A 16 kg battery charger rides in a box on the outside of a vehicle's end plate, and this part is the box's back, roof and floor, for 20 vehicles a year. The box is 730 mm wide over two 4.76 mm side plates, 645 high and 240 deep; from the centre of its back, the end plate has M10 threads at ±225 across and ±250 up, and an earth stud that must stay accessible from inside at 260 to the left and 110 up, seen from the front. The charger's feet are fixed from above with M5 screws, 70 and 180 mm from the back and at 165 left and 265 right of centre, a door closes against the front, and damp air can condense inside.

One folded sheet can make back, roof and floor without a seam where water could get in. DC01 of 1.9 mm folds well, and the charger's 157 N is little for it. The sheet is laser cut and bent four times. The first two folds turn 25 mm lips at the front, which stiffen the long free edges and carry the collar that the door's gasket closes on. The body is 720.5 mm wide, so the side plates fit over its ends within 730.

Four 11 mm holes in the back take the M10 bolts. A 50 mm hole leaves room for a spanner round the earth stud.

The floor has four 6.4 mm holes for press-in M5 nuts, because its underside is hard to reach once the box hangs. Four 8 mm drains near the corners let condensation out wherever it gathers.

The part in CadQuery (millimetres):

```python
"""Box body."""

import cadquery as cq

T2 = 1.9
T5 = 4.76
SIDES = (1, -1)  # the two signs of mirrored places
LIP = 25
BOX_W = 730
BOX_H = 645
BOX_DEEP = 240
BOX_BOLTS = [(u * 225, v * 250) for u in SIDES for v in SIDES]
BOX_DRAINS = [(x, s * 335) for x in (20, 220) for s in SIDES]
CHARGER_X = 125
CHARGER_U = 50
CHARGER_FEET = [(x * 55, u * 215) for x in SIDES for u in SIDES]
FRAME_STUD = (-260, 110)
STUD_PORT = 50


def folded_tub(height, deep, width, t):
    """Back, roof, floor and two lips, folded with an inside radius of one thickness; x from the back's outside."""
    along_x = (False, True, True)
    outside = cq.Workplane("XY").box(deep, height, width, centered=along_x).edges("|Z").fillet(2 * t)
    inside = (
        cq.Workplane("XY", origin=(t, 0, 0))
        .box(deep - 2 * t, height - 2 * t, width, centered=along_x)
        .edges("|Z")
        .fillet(t)
    )
    front = cq.Workplane("XY", origin=(deep / 2, 0, 0)).box(deep, height - 2 * LIP, width, centered=along_x)
    return outside.cut(inside).cut(front)


CLINCH_HOLE = 6.4  # for M5 self-clinching nuts


def make_box_body():
    """About the centre of the back's outside; x runs to the front, y up, and z to the left as seen from the front."""
    return (
        folded_tub(BOX_H, BOX_DEEP, BOX_W - 2 * T5, T2)
        .copyWorkplane(cq.Workplane("YZ"))
        .pushPoints([(v, u) for u, v in BOX_BOLTS])
        .circle(5.5)
        .pushPoints([(FRAME_STUD[1], -FRAME_STUD[0])])
        .circle(STUD_PORT / 2)
        .cutBlind(T2)
        .copyWorkplane(cq.Workplane("XZ", origin=(0, -BOX_H / 2, 0)))
        .pushPoints([(CHARGER_X + x, -CHARGER_U - u) for x, u in CHARGER_FEET])
        .circle(CLINCH_HOLE / 2)
        .pushPoints(BOX_DRAINS)
        .circle(4)
        .cutBlind(-T2)
    )


result = make_box_body()
```
